In an underwater claw, each jaw swings on an 8 mm stainless post between two painted plates that stand 50 mm apart. The jaw is 44.5 mm wide over the 15 mm collars of its plain bearings. It must stay near one plate, so that its fingers pass beside those of the other jaw. With each jaw hard against its own plate, the fingers clear each other by 0.72 mm.

Fill the space on the other side.

- The jaw must always turn freely, with some fine sand about.
- Neither the paint nor the collar may be worn away.
- There is no grease, only sea water.
- Side loads are light and the jaw swings about 25°.
- Ten a year.

The free width is 50 − 44.5 = 5.5 mm. A washer 5.2 mm long takes up most of it and leaves each jaw 0.3 mm of play in all, more than a grain of fine sand, so the jaw doesn't jam. More play would be too much for the fingers: with a washer of 4.9 mm the two jaws could drift 1.2 mm toward each other, and with only 0.72 mm between them their fingers would rub. At 5.2 mm the jaws drift 0.6 mm at most, and the fingers stay about 0.1 mm apart.

I make it of acetal. It slides in sea water without grease, doesn't corrode between stainless steel and aluminium, and is kinder to paint than metal. Its bore is 8.1 mm, loose on the post, so it can turn with either neighbour.

The outside is 17 mm, 1 mm wider all round than the bearing's collar. The collar therefore always runs on a full face. The washer is turned from rod, parted off and faced to length within 0.05 mm, which is the only size that matters closely: at 5.15 mm the jaws drift 0.7 mm, and the fingers only just clear. It needs no coating.

The model, in CadQuery:

```python
"""Pivot washer."""

import cadquery as cq

PIVOT_D = 8

PIVOT_WASHER_L = 5.2  # within 0.05: shorter, and the two jaws' fingers rub
bore = PIVOT_D + 0.1
outside = 17
width = PIVOT_WASHER_L

result = cq.Workplane("XY").circle(outside / 2).circle(bore / 2).extrude(width)
```
